People near our robot arm read its state from a band of green light at the tool. We need the window over the lamps.

It sits in a groove between two Ø91 aluminium parts. From the groove's rear face:
- The groove is 4.0 mm wide, and its inner wall is a Ø81.4 boss.
- The lamp board lies on the rear face: a hoop from Ø81.8 to Ø88.3, 1 mm thick, with 24 small lamps on its front. They need 1.5 mm above the board.
- The front part is screwed on later and closes the groove at 4.0. It must seat on the boss, never on the window.

The light should show all round, and the window should lie flush with its neighbours. It keeps out splash and dust (IP54) and takes knocks from boxes. It needn't come off again. 500 a year, and no money for a mould.

Knocks rule out brittle plastics and the missing mould rules out moulding, so the window is turned from polycarbonate tube and parted off.

Its section is an L. The outer leg is a wall 1.2 mm thick at Ø91, flush with the metal on both sides; this is the part that glows. The other leg is a lid, 1.1 mm thick, that reaches in to Ø81.6 round the boss. Together they box in the lamp board: the wall clears its rim by 0.15 mm, and 1.8 mm remains between board and lid for the lamps.

The ring is 3.9 mm wide in a groove of 4.0. The spare 0.1 mm lies at the front, so the next part clamps metal on metal and never squeezes the plastic.

The lid also gives the adhesive a second face. Clear silicone holds the ring at the rear edge of its wall and round the boss, and seals both.

The model, in OpenSCAD:

```openscad
// Light ring. The groove's rear face lies at z = -95, and the front is toward -z.

$fn = 192;

BOND = 0.1;
TOOL_R = 45.5;
LIGHT_FROM = -95;
LIGHT_W = 4;
LIGHT_WALL = 1.2;
TOOL_JOINT = LIGHT_FROM - LIGHT_W;
LIGHT_PLAY = 0.1;
TOOL_BOSS_R = 40.7;

LIGHT_LID = TOOL_JOINT + LIGHT_WALL;

module light_ring_outline() {
    wall = TOOL_R - LIGHT_WALL;
    bore = TOOL_BOSS_R + BOND;
    front = TOOL_JOINT + LIGHT_PLAY;
    polygon([
        [wall, LIGHT_FROM],
        [TOOL_R, LIGHT_FROM],
        [TOOL_R, front],
        [bore, front],
        [bore, LIGHT_LID],
        [wall, LIGHT_LID]
    ]);
}

module light() {
    rotate_extrude() light_ring_outline();
}

light();
```
